An oval piston drives both jaws of a gripper through one rod. Datum: its rear stop plane, z toward the jaws.
- Bore 142 x 61 mm, its floor at z = 49 in the closed position; stroke 21.1 mm; 8 bar on either side.
- Behind the stop plane the cover has an oval well, 4 mm inside the bore's outline and 16 mm deep.
- Four springs in nested pairs at x ±40.5, 47 and 34.5 mm outside, push rearward with 1.5 to 2.4 kN in all. Their rear ends must lie at z = -10.5 and -12.5.
- Rod, 22 mm, with its end at z = 5, held by an M12 x 45 cap screw from behind; that joint must be airtight.
- A sensor on one broad side looks for a 6 x 3 mm magnet at z = 17.5. The piston should fit either way round.
- One-sided finger loads tilt the piston, so it needs guiding in the bore.

The spring ends lie behind the stop plane, so the piston gets a tail. It is 15 mm long, which leaves 1 mm to the well's floor and 2.5 mm of metal under the inner springs. The tail's wall round the outer springs is 2 mm.

The body is 27 mm long and has two grooves: one for a 3.5 mm seal, one for a guide band 15 mm wide. A 40 mm hub ends at z = 27.9. That is the floor's 49 mm less the stroke, so the hub is the front stop.

The rod sits 22.9 mm deep in the hub, with an O-ring seat at its end face, since the screw's hole passes right through. That hole is chamfered to 13.8 mm to clear the fillet under the screw's head.

Magnet holes lie under the guide band on both broad sides. The piece is milled from 7075-T6 and anodised.

CAD program (CadQuery, mm):

```python
"""Piston, with z = 0 in its rear stop plane.

BORE_DEPTH, WELL_DEPTH, ROD_REAR and the springs' seats are measured from the joint between cover and housing, which lies SPIGOT_H behind that plane.
"""

import math
import cadquery as cq

DRILL_POINT = 140
MOUTH = 0.4
BORE_L, BORE_W, BORE_DEPTH = 142, 61, 56  # no hole breaks its wall
STROKE = 21.1
SPRING_X, SPRING_PLAY = (BORE_L - BORE_W) / 2, 1
OUTER_SPRING = dict(wire=5, outer=47, coils=6.25, free=108, rear=-3.5, front=71, hand="right")  # rear and front are the seats, from the joint between cover and housing
INNER_SPRING = dict(wire=3.8, outer=34.5, coils=10, free=119, rear=-5.5, front=73, hand="left")
SPIGOT_H = 7
WELL_INSET, WELL_DEPTH = 4, 9  # takes the piston's tail
RING_SEAT_DEPTH = 1.15
PISTON_PLAY, PISTON_FRONT, HUB_D = 0.2, 27, 40
PISTON_L = BORE_DEPTH - SPIGOT_H - STROKE
TAIL_PLAY, TAIL_GAP, TAIL_LEAD = 0.5, 1, 1  # in the cover's well
TAIL_H = SPIGOT_H + WELL_DEPTH - TAIL_GAP
PISTON_GROOVE = (3, 4.6, 2.95)
BAND_GROOVE = (9.8, 15.2, 1.55)
MAGNET_Z = 17.5
MAGNET_HOLE = 6.1
MAGNET_SINK = 3.3
HEAD_BORE = 19
HEAD_FLOOR = -2.5
ROD_SCREW_HOLE = 12.5
STATIC_SEAT_D = 16
ROD_SCREW_MOUTH = 0.65  # clears the fillet under the head of an ISO 4762 M12
ROD_D = 22
ROD_REAR = 12
SIDES = (1, -1)
SPRINGS = [(s * SPRING_X, 0) for s in SIDES]


def tan(degrees):
    return math.tan(math.radians(degrees))


def oval(z, inset=0):
    """The outline of the bore at height z, or of something that lies so far inside it."""
    return cq.Workplane("XY", origin=(0, 0, z)).slot2D(BORE_L - 2 * inset, BORE_W - 2 * inset)


def oval_groove(start, width, depth):
    return oval(start, -1).extrude(width).cut(oval(start, depth).extrude(width))


piston = oval(0, PISTON_PLAY).extrude(PISTON_FRONT).faces("<Z or >Z").edges().chamfer(MOUTH)
tail = oval(0, WELL_INSET + TAIL_PLAY).extrude(-TAIL_H)  # the tail gives the springs their length
tail = tail.faces("<Z").edges().chamfer(TAIL_LEAD)
hub = cq.Workplane("XY").circle(HUB_D / 2).extrude(PISTON_L)  # its end is the front stop
piston = piston.union(tail).union(hub)

for groove in (PISTON_GROOVE, BAND_GROOVE):
    piston = piston.cut(oval_groove(*groove))

piston = (
    piston.copyWorkplane(cq.Workplane("XY", origin=(0, 0, PISTON_L)))
    .pushPoints(SPRINGS)
    .cboreHole(
        INNER_SPRING["outer"] + SPRING_PLAY,
        OUTER_SPRING["outer"] + SPRING_PLAY,
        SPIGOT_H + PISTON_L - OUTER_SPRING["rear"],
        SPIGOT_H + PISTON_L - INNER_SPRING["rear"],
    )
)

# rod seat, screw hole and head bore
seat = ROD_REAR - SPIGOT_H
rod_bore = (
    cq.Workplane("XZ")
    .polyline([
        (0, PISTON_L),
        (ROD_D / 2 + MOUTH, PISTON_L),
        (ROD_D / 2, PISTON_L - MOUTH),
        (ROD_D / 2, seat),
        (STATIC_SEAT_D / 2, seat),
        (STATIC_SEAT_D / 2, seat - RING_SEAT_DEPTH),
        (ROD_SCREW_HOLE / 2, seat - RING_SEAT_DEPTH),
        (ROD_SCREW_HOLE / 2, HEAD_FLOOR + ROD_SCREW_MOUTH),
        (ROD_SCREW_HOLE / 2 + ROD_SCREW_MOUTH, HEAD_FLOOR),
        (HEAD_BORE / 2, HEAD_FLOOR),
        (HEAD_BORE / 2, -TAIL_H + MOUTH),
        (HEAD_BORE / 2 + MOUTH, -TAIL_H),
        (0, -TAIL_H),
    ])
    .close()
    .revolve(360, (0, 0, 0), (0, 1, 0))
)
piston = piston.cut(rod_bore)

# magnet holes, with the drill's point
magnet_y = BORE_W / 2 - BAND_GROOVE[2]
magnet_floor = magnet_y - MAGNET_SINK
for s in SIDES:
    magnet_hole = (
        cq.Workplane("XY", origin=(0, 0, MAGNET_Z))
        .polyline([
            (0, s * magnet_y),
            (MAGNET_HOLE / 2, s * magnet_y),
            (MAGNET_HOLE / 2, s * magnet_floor),
            (0, s * (magnet_floor - MAGNET_HOLE / 2 / tan(DRILL_POINT / 2))),
        ])
        .close()
        .revolve(360, (0, 0, 0), (0, 1, 0))
    )
    piston = piston.cut(magnet_hole)

result = piston
```
